An M16 × 1 stop screw on a pneumatic slide has to stay put under repeated impacts. This part locks it from behind the screw's holder, whose rear face is the datum.

- The screw stands 16 to 29 mm out of that face, depending on its setting.
- It is turned with an 8 mm hexagon key from behind, and this must work with the lock in place.
- The slide's body covers the lock on one side and the load may cover it on the other, so it too must be tightened from behind, at any setting.
- Nearest neighbours: 11.5 mm from the screw's axis.
- Behind the holder's face, 60 mm of length are free.
- Workshop air, some moisture.
- Two per slide, 3,000 a year.

A plain lock nut would do the jamming, but it couldn't be tightened from behind. I stretch the nut into a 50 mm sleeve and give its rear end a socket for a 14 mm key, 12 mm deep. The 8 mm key for the stop screw passes through the same opening.

The thread is 33 mm long, so the screw's end stays inside it at every setting. Between thread and socket a 16.4 mm relief, 5 mm wide, lets the tap and the broach run out.

Outside it is a 19 mm hexagon, which also takes a spanner where one can reach. Its corners turn on a radius of 11 mm, clear of the neighbours. The price is a thin wall, 1.3 mm at the flats over the relief.

Free-cutting steel suits a part that is turned, tapped, milled and broached. The jamming face and thread are cut in one chucking, so they are square to each other. Zinc plating protects it.

The part in build123d (millimetres):

```python
"""Lock sleeve. Jams on the holder at z = 0. The stop is set through it; a 14 mm key reaches its own socket from behind at any setting."""

from build123d import *

EDGE = 0.5  # lead-in at the socket's mouth
STOP_D = 16
SLEEVE_AF, SLEEVE_L, SLEEVE_THREAD, SLEEVE_FACE_D = 19, 50, 33, 18.8
SLEEVE_SOCKET_AF, SLEEVE_SOCKET_L, SLEEVE_PILOT = 14.1, 12, 14.5  # for a 14 mm key
SLEEVE_RELIEF_D, SLEEVE_RELIEF_W = 16.4, SLEEVE_L - SLEEVE_SOCKET_L - SLEEVE_THREAD  # tap and broach run out into it
DOWN = (Align.CENTER, Align.CENTER, Align.MAX)


def facing(normal, points):
    """Places on a face, with z along its outward normal."""
    return Locations(*[Plane(origin=point, z_dir=normal).location for point in points])


def hole(d, depth, lead=0.0):
    """A hole into the face at each current place, with a lead-in chamfer."""
    Cylinder(d / 2, depth, align=DOWN, mode=Mode.SUBTRACT)
    if lead:
        Cone(d / 2, d / 2 + lead, lead, align=DOWN, mode=Mode.SUBTRACT)


def outline(plane, points):
    """A closed outline on a plane."""
    with BuildSketch(plane) as sketch:
        with BuildLine():
            Polyline(*points, close=True)
        make_face()
    return sketch.sketch


def turned(points):
    """The half section of a round piece, from (diameter, z) corners."""
    return outline(Plane.XZ, [(d / 2, z) for d, z in points])


def ring(inner, outer, start, width):
    """The half section of a plain ring or groove."""
    return turned([(inner, start), (outer, start), (outer, start + width), (inner, start + width)])


def hexagon(across_flats, z):
    with BuildSketch(Plane.XY.offset(z)) as sketch:
        RegularPolygon(across_flats / 2, 6, major_radius=False)
    return sketch.sketch


with BuildPart() as sleeve:
    extrude(hexagon(SLEEVE_AF, 0), SLEEVE_L)
    revolve(turned([(0, 0), (SLEEVE_FACE_D, 0), (SLEEVE_FACE_D + SLEEVE_L, SLEEVE_L / 2),
                    (SLEEVE_FACE_D, SLEEVE_L), (0, SLEEVE_L)]), Axis.Z, mode=Mode.INTERSECT)
    with Locations((0, 0, SLEEVE_L)):
        hole(SLEEVE_PILOT, SLEEVE_L, EDGE)
    extrude(hexagon(SLEEVE_SOCKET_AF, SLEEVE_L), -SLEEVE_SOCKET_L, mode=Mode.SUBTRACT)
    revolve(ring(0, SLEEVE_RELIEF_D, SLEEVE_THREAD, SLEEVE_RELIEF_W), Axis.Z, mode=Mode.SUBTRACT)
    with facing((0, 0, -1), [(0, 0, 0)]):
        hole(STOP_D, SLEEVE_THREAD)

result = sleeve.part
```
